The user of a spin coater lifts its round glass lid at the front right corner, often with gloved hands. The lid needs a grip there. Radii are from the lid's centre, along the diagonal to that corner.

- Lid ring: PP, 260 mm outside, 200 mm bore. A straight slot across it is open to the outside, 8.1 mm high, with its back wall at 108 mm. The ring can be drilled from below.
- The slot's floor is 40 mm above the deck when the lid is shut.
- Hinge: its pivot is 146 mm beyond the centre, on the opposite side. Weight and friction together resist with about 6 N m.
- Opening may take 25 N at most. The grip must stand a pull of 50 N.
- It may not pass the cabinet's front, 158 mm from the lid's centre.
- Resist and solvents get on it and are wiped off.
- 150 a year.

A flat plate sits in the slot, whose roof helps the two screws to carry the lift. It is cut by laser from 8 mm 304, which can be wiped with any of the solvents. At 8.0 mm it fits the 8.1 mm slot, but rolled plate can be about 0.3 mm thicker, and then doesn't go in. Blanks over 8.0 mm must be ground down to that before they are chamfered and tapped.

In plan it is a right-angled triangle whose point faces the user. Its two edges run 127 mm from the lid's centre, just inside the ring's 130 mm radius, so they leave the ring almost in line with its curve.

The point is rounded to 8 mm and stands about 46 mm out of the ring. There the lever to the hinge is 322 mm, and 6 / 0.322 = 19 N opens the lid. Even where the middle of the plate leaves the ring it takes only 6 / 0.276 = 22 N.

Two M4 threads, 50 mm apart, enter from below and stop at 6.8 mm, so the top stays closed. Edges are chamfered by 1 mm for the fingers.

The part in build123d (millimetres):

```python
"""Handle."""

from math import sqrt
from build123d import *

CUT = Mode.SUBTRACT
UP = (0, 0, 1)
DOWN = (0, 0, -1)


def facing(at, way, x_dir=None):
    return Plane(at, x_dir=x_dir, z_dir=way).location


EDGE_CHAMFER = 1
BLIND = 6.8
HANDLE_T = 8
HANDLE_EDGE = 127
HANDLE_ROOT = 108
HANDLE_TIP_R = 8
HANDLE_SCREWS = [Vector(118, side * 25) for side in (-1, 1)]


def outline(plane, *points):
    """A closed outline; a third number rounds that corner."""
    with BuildSketch(plane) as s:
        with BuildLine():
            Polyline(*[p[:2] for p in points], close=True)
        make_face()
        for x, y, r in (p for p in points if len(p) == 3):
            fillet(s.vertices().sort_by_distance((x, y, 0))[0], r)
    return s.sketch


def boss(places, d, length, way=UP, mode=Mode.ADD):
    with Locations(*[facing(p, way) for p in places]):
        Cylinder(d / 2, length, align=(Align.CENTER, Align.CENTER, Align.MIN), mode=mode)


def drill(places, d, depth, way=DOWN):
    boss(places, d, depth, way, CUT)


tip = HANDLE_EDGE * sqrt(2)
with BuildPart() as p:
    extrude(outline(Plane.XY, (HANDLE_ROOT, HANDLE_ROOT - tip, 1.5), (tip, 0, HANDLE_TIP_R), (HANDLE_ROOT, tip - HANDLE_ROOT, 1.5)), HANDLE_T, UP)
    chamfer(p.edges().filter_by(Plane.XY), EDGE_CHAMFER)
    drill(HANDLE_SCREWS, 4, BLIND, UP)

result = p.part
```
